- **Purpose:** turns a photomask holder by ±5° in a fixed plate. Datum: ring axis; z = 0 on the plate's step.
- **Plate:** anodised aluminium, bore 176 mm, widened to 188 mm above z = 0; underside at z = -9.
- **Holder:** disc of 171.9 mm, underside at z = 2; four M3 screws on radius 81.5, at -15° and every 90°; vacuum inlet at (82.5, 0).
- **Hose fitting:** M5, from below, at the same spot; thread 4 mm long, hexagon 10 mm across flats.
- **Keepers:** four, reaching in to radius 91, undersides at z = 7.05.
- **Drive:** a screw and a spring act on a 5 mm pin, pressed in from below at (20, -80).
- **Chuck:** 138 mm across, rises inside to z = -2.5, shifted up to 5 mm both ways.
- **Loads:** 1,060 N down from vacuum; 800 N up from a stalled lift.
- **Number:** 120 a year.

The chuck decides the bore. Shifted both ways it reaches 69 + 7.1 = 76.1 mm from the axis, so the bore's radius is 78 mm.

The ring is turned from C45 and blackened; steel runs well enough on the anodised plate for small, slow turns. Its spigot is 175.8 mm across, 0.1 mm clear all round, and ends 0.5 mm inside the plate's underside. A flange of 187 mm, 7 mm thick, rests on the step. Under 1,060 N the 3,136 mm² of contact sees 0.34 MPa. Upward, each keeper takes 200 N, and 0.05 mm of play lets the ring turn.

The holder drops into a 172 mm recess onto a seat 8 mm wide, which also has room for the M3 threads. The M5 port continues as a 3.2 mm passage to the holder. Without a washer, the fitting's hexagon seats 0.5 mm inside the plate, and its corners reach 82.5 + 5.8 = 88.3 mm from the axis in a bore of 88 mm radius: they catch the plate as the fitting is screwed in, and can jam the ring. So a sealing washer 1 mm thick and 8 mm across goes under the fitting; the hexagon then sits 0.5 mm below the plate, and 3 mm of thread still holds. The pin sits in a reamed hole 5.5 mm deep.

The model, in FreeCAD:

```python
"""Mask ring."""

import math
import FreeCAD as App
import Part
from FreeCAD import Vector

UP, DOWN = Vector(0, 0, 1), Vector(0, 0, -1)


def polar(r, angle):
    return r * math.cos(math.radians(angle)), r * math.sin(math.radians(angle))


def circle(r, count, start=0):
    return [polar(r, start + k * 360 / count) for k in range(count)]


def at_z(pattern, z):
    return [Vector(x, y, z) for x, y in pattern]


PRESS = 0.02
MASK_RING_Z = 876
HOLDER_Z = 878
HOLDER_HOLES = circle(81.5, 4, -15)
MASK_PORT = (82.5, 0)
RING_PIN = (20, -80)


def turned(profile):
    """A profile of (radius, z) revolved about z."""
    points = [Vector(r, 0, z) for r, z in profile]
    face = Part.Face(Part.makePolygon(points + points[:1]))
    return face.revolve(Vector(0, 0, 0), UP, 360)


def drill(shape, d, depth, points, way=DOWN):
    return shape.cut([Part.makeCylinder(d / 2, depth, p, way) for p in points])


def hose_ports(shape, points, way, length=0):
    """M5 for a push-in fitting, and a passage behind it."""
    shape = drill(shape, 5, 7, points, way)
    if length:
        shape = drill(shape, 3.2, length, points, way)
    return shape


def make_mask_ring():
    seat = HOLDER_Z - MASK_RING_Z
    ring = turned([(78, -8.5), (87.9, -8.5), (87.9, 0), (93.5, 0), (93.5, 7), (86, 7), (86, seat), (78, seat)])
    ring = drill(ring, 3, 9, at_z(HOLDER_HOLES, seat))
    ring = hose_ports(ring, at_z([MASK_PORT], -8.5), UP, 8.5 + seat)  # a 1 mm washer keeps the fitting's hexagon below the plate
    ring = drill(ring, 5 - PRESS, 5.5, at_z([RING_PIN], -8.5), UP)
    return ring


result = make_mask_ring()
Part.show(result)
```
